The inner jaw of a log grapple needs a second plate on each side, outside its curved arm, to share the pivot's load and tie the pivot boss to the cross tube.

Origin at the pivot, x toward the jaw's tip, y up with the jaws shut. The boss is 65 mm across at the origin, and the tube's seat is 105 mm at (54, −114). A 50 mm passage for tools is needed at (79.6, −19.8). Between the boss's collar and the frame there is 17 mm, running clearance included. With the jaws shut, the other jaw's arm lies in the same plane: its edge is an arc of 364 mm radius about (151, 161), and this plate must stay inside that arc.

If one jaw jams, the pivot takes 242 kN, half of it through this plate. Expect bark, grit and rain. We build 600 a year.

Half of 242 kN enters through the boss. In 15 mm plate that is 121 kN / (65 × 15) = 124 MPa of bearing, and 2 mm of the 17 mm space is left for running clearance. Wear steel of 450 HB suits the passing logs and the other jaw's arm, which sweeps close by.

The lower edge decides the outline. It follows the other arm's arc and clears it by about 7 mm with the jaws shut, while 12 mm of plate is still left below the tube's hole. Round the boss the ear has a radius of 50, which leaves 17 mm.

The plate is laser-cut, with both weld holes 0.4 over the boss and the tube so that it slides on. The 50 mm hole lets a boring bar through to the lugs behind. The program leaves all edges sharp: outline, tube hole and tool hole must be broken by 0.4 mm after cutting, for the hand and the paint.

CAD program (CadQuery, mm):

```python
"""Cheek."""

from math import asin, atan2, cos, hypot, radians, sin
import cadquery as cq


def polar(r, angle):
    return r * cos(radians(angle)), r * sin(radians(angle))


LINK_PIN = polar(82, -14)  # on the inner jaw, which it makes lead as the tips pass
TUBE_AT = (54, -114)
TINE_T = 15
WELD_GAP = 0.4
TINE_SEAT = 105
ACCESS_D = 50  # in tines and cheeks, on the link pins' axis: for the dummy pin, the boring bar and, with the jaws open, a drift
JAW_EAR = (0, 0, 50)
HEEL = (231, -3, 280)
HORN = (74, 52, 30)
CHEEK = [JAW_EAR, HEEL, (72, -78, 105), (140, 90, 283), (276, -142, 18), (245, -15, -108), HORN]
BOSS_D = 65


def outline(circles):
    """The wire that runs anticlockwise round the circles, as a belt would."""
    pairs = list(zip(circles, circles[1:] + circles[:1]))
    headings = [atan2(b[1] - a[1], b[0] - a[0]) - asin((b[2] - a[2]) / hypot(b[0] - a[0], b[1] - a[1])) for a, b in pairs]

    def touch(circle, heading):
        return circle[0] + circle[2] * sin(heading), circle[1] - circle[2] * cos(heading)

    belt = cq.Workplane("XY").moveTo(*touch(circles[-1], headings[-1]))
    for k, circle in enumerate(circles):
        before, after = headings[k - 1], headings[k]
        belt = belt.lineTo(*touch(circle, before)).tangentArcPoint(touch(circle, after), relative=False)
    return belt.close()


result = (
    outline(CHEEK)
    .moveTo(*TUBE_AT)
    .circle((TINE_SEAT + WELD_GAP) / 2)
    .moveTo(0, 0)
    .circle((BOSS_D + WELD_GAP) / 2)
    .moveTo(*LINK_PIN)
    .circle(ACCESS_D / 2)
    .extrude(TINE_T)
)
```
